Users load plates through this front cover of a bench reader, under two lids that lie on it. x is from the centre line, y rearwards from the hood's front edge, z from the bench.

- Lids: they need a top at z 185 at y 0, falling 4° to the front. Their turned-down fronts have inner faces at y -172.
- Under each lid a 151 x 133 mm rubber sheet passes down through the cover, centred at x -52 and 123.3, y -79.
- Hinge lugs, 2 mm thick, rise at x -151.5, 41 and 233.5, y -12 to -1.
- Switch plungers, 3 mm: x -136 and 210, y -70.
- Key: x -188, y -74, pressed with 4 N; its tail goes through the cover.
- Supports: base ledge at y -161 with holes at x -140, 30 and 222; partition at z 163, M4 at x -130, 0, 63 and 193, y 8.
- Hood sides: x ±242.5, lower edge z 104.
- Earth: the reader runs on 230 V, so this cover is bonded. The wire's ring tag goes on an M4 stud at x 100, z 173.5, which points rearwards.
- 400 a year, no forming tools.

Because the cover is 485 mm wide and no forming tool may be used, it is laser cut from 1.2 mm DC01 steel, folded and powder coated. The front and sides fold down to z 104, level with the hood. The front corners stay open, which saves welding: each bend stops 0.5 mm short of the top's corner, and with the 2.7 mm that the bend itself takes up this leaves a notch about 3.2 mm wide.

Each window is 153 x 135 mm and clears the rubber sheet by 1 mm all round. Between the windows 175.3 - 153 = 22.3 mm of sheet remains, but behind them only about 11 mm. That narrow strip would give under a hand, so two legs, each 160 mm wide, fold down from the rear edge and stand on the partition. They lie between the hinge lugs. The right one carries the earth stud. Its hole and the steel round it must be masked before powder coating, so that stud and ring tag touch bare metal; powder would insulate them.

The lugs pass through 3 mm slots with 0.5 mm on each side, and the plungers through 6 mm holes. The front face is at y -171, 1 mm behind the lids' fronts. Studs pressed into the front strip go through the base ledge, so no screw heads show on top.

The model, in CadQuery:

```python
"""Surround."""

import math
import cadquery as cq

T, R = 1.2, 1.5  # covers: thickness, inner bend radius
BEND = T + R
CLEAR = {3: 3.4, 4: 4.5, 5: 5.5}
STUD_HOLE = 4
RELIEF = 0.5
HALF, FRONT = 242.5, -171
SKIRT, KINK = 104, 185
SLOPE = 4
SURROUND_FEET = [(-145, 15), (48, 208)]  # behind the lids
WELL = (144, 126)
WELL_WALL = 3
LID_W = 189.5
LID_GAP = 3
LID_X = 41
KEY = (-188, -74.5)
KEY_TAIL = (-6.5, 6.5)
DECK = 163
BLOCK = 34.7
LOAD = (-52, -79)  # middle of the plate under the left lid
RAIL_X_L = 210
TRAVEL_X = RAIL_X_L - BLOCK
sin, cos, tan = (lambda a, f=f: f(math.radians(a)) for f in (math.sin, math.cos, math.tan))

TOP_FACE = cq.Plane(origin=(0, 0, KINK), xDir=(1, 0, 0), normal=(0, -sin(SLOPE), cos(SLOPE)))
CROSS_SECTION = cq.Plane(origin=(0, 0, KINK), xDir=(1, 0, 0), normal=(0, -cos(SLOPE), -sin(SLOPE)))
LUGS_X = [LID_X + k * (LID_W + LID_GAP) for k in (-1, 0, 1)]
WELLS = [(LOAD[0] + x, LOAD[1] / cos(SLOPE)) for x in (0, TRAVEL_X)]
SWITCHES = [(x, -70 / cos(SLOPE)) for x in (-136, 210)]  # for lids
EARTH_STUD = (100, -0.4 - T, 173.5)
FRONT_STUDS = [(x, -161.4) for x in (-140, 30, 222)]  # under the lids
SURROUND_SCREWS = [(x, 8) for x0, x1 in SURROUND_FEET for x in (x0 + 15, x1 - 15)]


def around(centre, radius, angle):
    return centre[0] + radius * cos(angle), centre[1] + radius * sin(angle)


def bend(workplane, centre, start, end):
    """The section of a bend about its centre."""
    middle = (start + end) / 2
    return (
        workplane.moveTo(*around(centre, BEND, start))
        .threePointArc(around(centre, BEND, middle), around(centre, BEND, end))
        .lineTo(*around(centre, R, end))
        .threePointArc(around(centre, R, middle), around(centre, R, start))
        .close()
    )


def level(y, depth):
    """The height at y of a plane that lies by depth under the top face."""
    return KINK + (y * sin(SLOPE) - depth) / cos(SLOPE)


nose, rear = FRONT / cos(SLOPE) + BEND * tan(45 - SLOPE / 2), -0.4 / cos(SLOPE) - BEND * tan(45 + SLOPE / 2)
front_hinge = (FRONT + BEND, level(FRONT + BEND, BEND))
rear_hinge = (-0.4 - BEND, level(-0.4 - BEND, BEND))
foot_hinge = (-0.4 + R, DECK + BEND)

# top
surround = (
    cq.Workplane("YZ")
    .polyline([
        around(front_hinge, BEND, 90 + SLOPE),
        around(front_hinge, R, 90 + SLOPE),
        (-0.4, level(-0.4, T)),
        (-0.4, level(-0.4, 0)),
    ])
    .close()
    .extrude(HALF - BEND, both=True)
)

# sides
side_bend = bend(
    cq.Workplane(CROSS_SECTION).workplane(offset=0.4 + RELIEF), (HALF - BEND, -BEND), 90, 0
).extrude(-0.4 - nose - 2 * RELIEF)
side_y = FRONT + T + 0.2
side = (
    cq.Workplane("YZ", origin=(HALF - T, 0, 0))
    .polyline([(side_y, SKIRT), (-0.4, SKIRT), (-0.4, level(-0.4, BEND)), (side_y, level(side_y, BEND))])
    .close()
    .extrude(T)
    .union(side_bend)
)
surround = surround.union(side).union(side.mirror("YZ"))

# front
front_bend = bend(cq.Workplane("YZ"), front_hinge, 90 + SLOPE, 180).extrude(HALF - BEND - RELIEF, both=True)
front = cq.Workplane("XY", origin=(0, FRONT, SKIRT)).box(
    2 * HALF, T, front_hinge[1] - SKIRT, centered=(True, False, False)
)
surround = surround.union(front_bend).union(front)

# a window under each lid
window = (
    cq.Sketch()
    .rect(WELL[0] + 2 * WELL_WALL + 3, WELL[1] + 2 * WELL_WALL + 3)
    .vertices()
    .fillet(8.5)
)
surround = surround.cut(cq.Workplane(TOP_FACE).pushPoints(WELLS).placeSketch(window).extrude(-2))

for x0, x1 in SURROUND_FEET:
    notch = (
        cq.Workplane(TOP_FACE)
        .center((x0 + x1) / 2, rear / 2)
        .rect(x1 - x0 + 2 * T, -rear)
        .extrude(-2)
    )
    foot = (
        cq.Workplane("YZ", origin=(x0, 0, 0))
        .moveTo(*around(rear_hinge, BEND, 90 + SLOPE))
        .threePointArc(around(rear_hinge, BEND, 45 + SLOPE / 2), around(rear_hinge, BEND, 0))
        .lineTo(*around(foot_hinge, R, 180))
        .threePointArc(around(foot_hinge, R, 225), around(foot_hinge, R, 270))
        .lineTo(foot_hinge[0] + 13, DECK + T)
        .lineTo(foot_hinge[0] + 13, DECK)
        .lineTo(*around(foot_hinge, BEND, 270))
        .threePointArc(around(foot_hinge, BEND, 225), around(foot_hinge, BEND, 180))
        .lineTo(*around(rear_hinge, R, 0))
        .threePointArc(around(rear_hinge, R, 45 + SLOPE / 2), around(rear_hinge, R, 90 + SLOPE))
        .close()
        .extrude(x1 - x0)
    )
    surround = surround.cut(notch).union(foot)

screws = cq.Workplane("XY", origin=(0, 0, DECK + T)).pushPoints(SURROUND_SCREWS).circle(CLEAR[4] / 2).extrude(-2)
front_studs = cq.Workplane(TOP_FACE).pushPoints(FRONT_STUDS).circle(STUD_HOLE / 2).extrude(-2)
earth_stud = cq.Workplane("XZ", origin=EARTH_STUD).circle(STUD_HOLE / 2).extrude(-2)
surround = surround.cut(screws).cut(front_studs).cut(earth_stud)

lugs = cq.Workplane(TOP_FACE).pushPoints([(x, -12.5 / 2) for x in LUGS_X]).rect(3, 12.5).extrude(-2)
switches = cq.Workplane(TOP_FACE).pushPoints(SWITCHES).circle(6 / 2).extrude(-2)
key_tail = (
    cq.Workplane(TOP_FACE)
    .center(KEY[0] + KEY_TAIL[0], KEY[1] + KEY_TAIL[1])
    .circle(4 / 2)
    .extrude(-2)
)  # beside the key's dome
surround = surround.cut(lugs).cut(switches).cut(key_tail)

result = surround
```
